A tractor's equipment door is a flat steel sheet, 3 mm thick, 522 mm wide and 358 high, and a soft seal round its edge pushes outward with 0.1 N per mm. The sheet must stay straight along its upper and lower edges, or the seal, squeezed by 3 mm, will leak in the middle. Each edge gets a stiffener, welded on 162 mm from the door's middle. The seal's inner edge is 168 mm from the middle and the frame's opening 167 mm. Behind the sheet 25 mm are free, over a length of 480 mm. The door's outside is painted and must look plain, and the stiffener should place itself without a jig. Two doors with two each make 240 a year.

A strip on edge is the cheapest stiffener at this depth. I cut it from 3 mm S235, 420 mm long and 15 mm deep. Alone it has 3 × 15³ / 12 = 844 mm⁴, and over its length the seal bows it by 0.23 mm. A 60 mm strip of the bare door sheet has 135 mm⁴ and would bow 1.4 mm, nearly half of the seal's squeeze.

Flat laser work without a bend also lets the rib carry its own location. Three tabs, 16 mm wide at 152 mm pitch, plug into slots in the door. They reach 2.5 mm into the 3 mm sheet, so each ends 0.5 mm below the outside. The weld fills that hollow and is ground flush under the paint.

The 3 mm thickness keeps the rib 3.5 mm clear of the frame's opening. Its ends slope back by 6 mm, so no square corner catches a cable or a hand. It is powder coated with the door.

CAD program (build123d, mm):

```python
"""Long door rib. Z = 0 is the door's outside, and Y = 0 the rib's own middle plane, 162 mm from the door's middle."""

from math import radians, sin, tan
from build123d import *

DOOR_T = 3
TAB, TAB_PITCH, RIB_DEPTH = 16, 152, 15


def sind(a):
    return sin(radians(a))


def tand(a):
    return tan(radians(a))


def contour(corners):
    """A flat face through corners (x, y, z) or (x, y, z, radius)."""
    points, ends = [Vector(*c[:3]) for c in corners], []
    for k, (corner, point) in enumerate(zip(corners, points)):
        back, on_to = (points[k - 1] - point).normalized(), (points[(k + 1) % len(points)] - point).normalized()
        radius, half = corner[3] if len(corner) > 3 else 0, back.get_angle(on_to) / 2
        middle = point + (back + on_to).normalized() * (radius / sind(half) - radius) if radius else point
        ends.append((point + back * (radius / tand(half)), middle, point + on_to * (radius / tand(half))))
    edges = []
    for k, (start, middle, end) in enumerate(ends):
        if (start - ends[k - 1][2]).length > 1e-6:
            edges.append(Edge.make_line(ends[k - 1][2], start))
        if (end - start).length > 1e-6:
            edges.append(Edge.make_three_point_arc(start, middle, end))
    return Face(Wire(edges))


def outline(*corners, mode=Mode.ADD):
    """Sketches a polygon through corners (x, y) or (x, y, radius)."""
    face = contour([(c[0], c[1], 0, *c[2:]) for c in corners])
    add(face if face.normal_at().Z > 0 else -face, mode=mode)


length = 420
tabs = 3

with BuildPart() as part:
    with BuildSketch(Plane.XZ):
        outline((-length / 2, -DOOR_T), (length / 2, -DOOR_T), (length / 2 - 6, -DOOR_T - RIB_DEPTH), (6 - length / 2, -DOOR_T - RIB_DEPTH))
        with Locations((0, -DOOR_T / 2 - 0.5)), GridLocations(TAB_PITCH, 1, tabs, 1):
            Rectangle(TAB, DOOR_T)
    extrude(amount=DOOR_T / 2, both=True)

result = part.part
```
